We need the sheets for 1,500 motors a year, which stack up to no more than 18 mm as the stator of an outrunner with 36 coils. The stack slides over a 75.95 mm seat with a round groove of 3 mm radius, centred 39.8 mm from the axis, that stops it turning under 18 N m; outside it, 42 magnets run on a radius of 56 mm with a 0.5 mm gap. The field alternates at up to 1.2 kHz, and wire is wound onto each tooth through the slot's mouth, over 0.25 mm of insulation.

At 49 sheets to a motor, 73,500 a year, a progressive die pays. The sheet is M270-35A, 0.35 mm thick, and its varnish adds about 0.005 mm on each face, so 49 make 17.64 mm. Bare, 51 would make 17.85 mm, but with their varnish they make 18.36 mm, over the 18 mm allowed. Eddy losses grow with the square of the thickness: 0.2 mm sheet would cut them to a third, but needs 1.7 times the stampings. Bonding varnish on the strip insulates the sheets and joins them when the stack is baked.

The outside is 111 mm, which leaves the 0.5 mm gap, and the bore is 76 mm. A round nose of 2.9 mm radius enters the seat's groove, so no separate key is needed. The 36 teeth have parallel flanks 4.2 mm apart, which keeps the flux density even along them, and the yoke behind the slots is 3.5 mm. The teeth widen into shoes at the gap, with 2 mm mouths, of which the insulation leaves 1.5 mm for the wire.

The model, in CadQuery:

```python
"""Lamination."""

import math
import cadquery as cq

KEY_R, KEY_DEPTH = 3, 1.2
STATOR_D = 111
STATOR_BORE = 76
SLOTS = 36
LAMINATION_T = 0.35
YOKE_R, TOOTH_W, SHOE_R, SLOT_MOUTH = 41.5, 4.2, 54.2, 2


def both_sides(half):
    """An outline from its half at +y, which runs toward -x."""
    return [*half, *((x, -y) for x, y in reversed(half) if y)]


KEY_AT = STATOR_BORE / 2 + KEY_R - KEY_DEPTH


def slot_outline(reach):
    """One slot about +x, from the yoke out through its mouth."""
    half = math.pi / SLOTS

    def flank(r):
        a = half - math.asin(TOOTH_W / 2 / r)
        return r * math.cos(a), r * math.sin(a)

    return both_sides([(reach, SLOT_MOUTH / 2), (SHOE_R + 0.3, SLOT_MOUTH / 2), flank(SHOE_R), flank(YOKE_R)])


slot = cq.Workplane("XY").polyline(slot_outline(STATOR_D / 2 + 1)).close().extrude(LAMINATION_T)
slots = (
    cq.Workplane("XY")
    .polarArray(0, 180 / SLOTS, 360, SLOTS)
    .eachpoint(lambda loc: slot.val().moved(loc))
)
key = cq.Workplane("XY").center(KEY_AT, 0).circle(KEY_R - 0.1).extrude(LAMINATION_T)

lamination = (
    cq.Workplane("XY")
    .circle(STATOR_D / 2)
    .circle(STATOR_BORE / 2)
    .extrude(LAMINATION_T)
    .union(key)
    .cut(slots)
)

result = lamination
```
